The supply chamber of a table's levelling valve is open at the bottom and needs a removable closure that also guides the poppet and carries its spring. Heights are from the valve body's lower face, which has an M12 x 1 thread 10 mm deep and round it a counterbore of 15.9 mm, 1.2 mm deep, for a 12 x 1.5 mm O-ring; the body stands on a 3 mm bracket with a 23 mm window, through which the closure must come out, and is held by two M4 cap screws, whose 7 mm heads stand 4 mm below the bracket on opposite sides of the window, 18 mm from its axis; the poppet's 4.8 mm tail ends 1 mm below the face and moves down 2.3 mm, and its spring, 7 mm across, stands at 7 mm. Dry air at up to 0.7 MPa pushes it out with 0.7 x 199 = 139 N, and 450 are made a year for rooms at 5 to 40 °C.

Unscrewing one plug should free the poppet without taking the valve off its bracket. That sets the hexagon: 19 mm across flats is 21.9 mm over the corners, which passes the 23 mm window. The head is 8 mm high, so 5 mm stands below the bracket for a socket. The two screw heads leave 29 mm between them, enough for a 19 mm socket of about 27 mm outside; an open spanner would strike them and grip only the last 1 mm.

I turn it from brass, with thread, guide and spring seat on one axis. The M12 x 1 shank reaches 8 mm into the body, ample for 139 N.

Under the thread a 12.2 mm spigot, 1 mm high, stretches the 12 mm O-ring slightly. The ring stays on the cap and enters the counterbore centred, where 1.2 mm of depth squeezes it by 20%.

The tail runs in a 5 mm blind hole, 0.2 mm wider than itself, so the poppet can tilt onto its seat. The hole is 4 mm deep below the body's face and leaves 0.7 mm under the lowered tail. A recess of 7.5 mm, 1 mm deep, keeps the spring central.

CAD program (build123d, mm):

```python
"""Valve cap."""

from build123d import *

CAP_SEAL = (12, 1.5)
CAP_THREAD = 12
CAP_PITCH = 1
CAP_SHANK = 8
CAP_AF = 19
CAP_HEAD = 8
CAP_SPIGOT_D, CAP_SPIGOT = CAP_SEAL[0] + 0.2, 1  # grips the O-ring and centres it in the body's counterbore
GUIDE_D, GUIDE_DEPTH = 5, 12  # the poppet's tail runs in the cap
POPPET_SPRING_H, SPRING_SEAT_D = 7, 7.5  # its spring stands in a recess of the cap
RELIEF_L, RELIEF_DEPTH = 2, 0.8  # a thread's relief, in pitches
UP = (Align.CENTER, Align.CENTER, Align.MIN)
CUT = Mode.SUBTRACT


def half_section(points):
    """A turned piece's outline in radius and height; a corner may add fillet or chamfer, and its size."""
    with BuildSketch(Plane.XZ) as section:
        Polygon(*(corner[:2] for corner in points), align=None)
        for r, z, feature, size in (corner for corner in points if len(corner) > 2):
            feature(section.vertices().sort_by_distance((r, z, 0))[0], size)
    return section.sketch


def plug_shank(d, pitch, length, shoulder=0):
    """The corners of a thread that stands on a shoulder at that height, with its relief and its chamfer."""
    root, relief = d / 2 - RELIEF_DEPTH * pitch, shoulder + RELIEF_L * pitch
    return [(root, shoulder), (root, relief), (d / 2, relief), (d / 2, length, chamfer, RELIEF_DEPTH * pitch)]


def drill_point(d):
    return 0.3 * d


def hexagon(af, z0, z1):
    """A hexagon prism with chamfered corners."""
    r, edge = af / 2, 0.06 * af
    with BuildPart() as prism:
        with BuildSketch(Plane.XY.offset(z0)):
            RegularPolygon(r, 6, major_radius=False)
        extrude(amount=z1 - z0)
        revolve(half_section([(0, z0), (0.97 * r, z0), (1.17 * r, z0 + edge), (1.17 * r, z1 - edge), (0.97 * r, z1), (0, z1)]), Axis.Z, mode=Mode.INTERSECT)
    return prism.part


floor = CAP_SHANK - GUIDE_DEPTH
with BuildPart() as cap:
    add(hexagon(CAP_AF, -CAP_HEAD, 0))
    Cylinder(CAP_SPIGOT_D / 2, CAP_SPIGOT, align=UP)
    revolve(half_section([(0, CAP_SPIGOT), *plug_shank(CAP_THREAD, CAP_PITCH, CAP_SHANK, CAP_SPIGOT), (0, CAP_SHANK)]), Axis.Z)
    with Locations((0, 0, CAP_SHANK)):
        Hole(SPRING_SEAT_D / 2, CAP_SHANK - POPPET_SPRING_H)
    revolve(half_section([(0, floor - drill_point(GUIDE_D)), (GUIDE_D / 2, floor), (GUIDE_D / 2, CAP_SHANK), (0, CAP_SHANK)]), Axis.Z, mode=CUT)

result = cap.part
```
